The face of our lamp's wall cover is only 1.21 mm sheet, and the arms hang on it. Please design the hidden piece that backs it up. Inside, the face is flat over 111 mm diameter. From its centre:

- an M10 nipple, 12 mm below, comes through from the arm's block, with an 18 mm washer on it, and an M5 screw, 20 mm above, goes through from inside into that block;
- a terminal block, 20 by 16 mm, on an M3 stud 21 mm to one side, and an M4 earth stud 21 mm to the other;
- a steel block, 19.05 mm wide, seated from 40.5 mm below centre downward, which holds the cord's rigid cover.

The arms bring 5 N m that tilts the face up and down and 10 N m about the upright axis. A knock on the cord cover brings 12.5 N m at the steel block's upper edge. Dry, earthed, 3,000 a year.

The moments run up, down and sideways, so a cross carries them with less steel than a disc. I laser-cut it from 3.04 mm S355, 106 mm each way, which keeps the tips on the flat, with 3 mm corner radii.

The upright limb is 40 mm wide at the middle. Less the 10.2 mm nipple hole, its modulus is 29.8 × 3.04² / 6 = 46 mm³, so 5 N m gives 109 MPa without any help from the sheet. It narrows to 24 mm at the tips. Where the cord's block begins it is still 30 mm wide, and a knock gives 270 MPa, again counting the cross alone. That is the tightest spot.

The side wings taper from 24 to 7 mm, as their moment falls toward the tips. Holes of 3 and 4 mm take self-clinching studs, so no screw heads lie between cross and face. Zinc plated.

CAD program (OpenSCAD, mm):

```openscad
// Stiffener.

$fn = 96;

NIPPLE_HOLE = 10.2;
STIFF_T = 3.04;
STIFF_REACH = 53;
STIFF_W = 40;
STIFF_TIP = 24;
WING_W = 24;
WING_TIP = 7;
STIFF_R = 3;
WING_HOLE_AT = 21;
TERMINAL_THREAD = 3;
EARTH_THREAD = 4;
FIX_AT = 20;
FIX_HOLE = 5.5;
PORT_AT = 12;

quarter = [
    [STIFF_REACH, WING_TIP / 2],
    [STIFF_W / 2, WING_W / 2],
    [STIFF_W / 2, FIX_AT],
    [STIFF_TIP / 2, STIFF_REACH]
];
half = concat(quarter, [for (i = [len(quarter) - 1 : -1 : 0]) [-quarter[i].x, quarter[i].y]]);
stiffener_outline = concat(half, [for (p = half) -p]);

// Rounds the outer corners, then the inner ones.
module round_corners(r) {
    offset(r = -r) offset(delta = r)
        offset(r = r) offset(delta = -r)
            children();
}

module plate() {
    linear_extrude(height = STIFF_T)
        difference() {
            round_corners(STIFF_R) polygon(stiffener_outline);
            translate([0, -PORT_AT]) circle(d = NIPPLE_HOLE);
            translate([0, FIX_AT]) circle(d = FIX_HOLE);
            translate([WING_HOLE_AT, 0]) circle(d = TERMINAL_THREAD);
            translate([-WING_HOLE_AT, 0]) circle(d = EARTH_THREAD);
        }
}

plate();
```
